Design the bottom closure of a small upright oil condenser on a high-vacuum pump, 300 a year. It closes a stainless tube of 76 mm outside and 72 mm bore; measured from the tube's lower edge, the sill of the side arm through which condensed oil returns to the boiler is 6 mm up, the arm's end stands 4 mm inside the bore with its underside 4 mm up, and as little as possible of the pump's 250 ml of oil may stay behind below it. The inside sees vacuum and warm oil with the atmosphere pressing from below, and no narrow gap may remain that would trap gas.

Oil below the arm's sill never gets back to the boiler, so the floor itself has to fill that space. I turn it from stainless 304, which welds to the tube.

A 3 mm disc, 76 mm across, closes the tube. Its middle rises to a flat 58 mm across, 6 mm above the tube's edge and level with the sill. Its flank slopes at 45°, from 68 mm across at the base, and leaves an open gutter along the wall, where it clears the arm's end by about 0.7 mm. The gutter holds about π × (36² − 994) × 5 = 4.7 ml, where 994 mm² is the mean square of the flank's radius. A floor 5 mm lower all over would keep 20 ml.

A spigot of 71.4 mm centres the disc in the tube with 0.3 mm a side. It is only 1 mm long, so the weld melts it in and leaves no crevice. Even 3 mm alone would see about 0.75 × 0.1 × (36/3)² = 11 MPa from the atmosphere. The outer edge is rounded to 2 mm, and a 32 mm boss stands 8 mm below.

The part in FreeCAD (millimetres):

```python
"""Condenser floor, drawn upside down: z points down, out of the condenser, and the tube's lower edge lies at z = -3."""

import FreeCAD as App
import Part
from FreeCAD import Vector

WALL = 2
FIT_UP = 0.3
EDGE = 0.5
CAN_R = 38
CAN_WALL = 2
END_T = 3
END_SPIGOT = 1
BOSS_R = 16
BOSS_H = 8
SUMP_FILL = 5  # the floor rises to the side arm's sill


def can_end():
    """The weld takes up the short spigot, and leaves no crevice."""
    plate = Part.makeCylinder(CAN_R, END_T, Vector(0, 0, -END_T))
    rim = [e for e in plate.Edges if abs(e.CenterOfMass.z) < 1e-4]
    plate = plate.makeFillet(WALL, rim)
    spigot = Part.makeCylinder(
        CAN_R - CAN_WALL - FIT_UP, END_SPIGOT, Vector(0, 0, -END_T - END_SPIGOT)
    )
    return plate.fuse(spigot).removeSplitter()


sump = Part.makeCone(
    CAN_R - 2 * CAN_WALL - SUMP_FILL,
    CAN_R - 2 * CAN_WALL,
    SUMP_FILL,
    Vector(0, 0, -END_T - END_SPIGOT - SUMP_FILL),
)

boss = Part.makeCylinder(BOSS_R, BOSS_H)
boss_rim = [e for e in boss.Edges if abs(e.CenterOfMass.z - BOSS_H) < 1e-4]
boss = boss.makeChamfer(EDGE, boss_rim)

result = can_end().multiFuse([sump, boss]).removeSplitter()
Part.show(result)
```
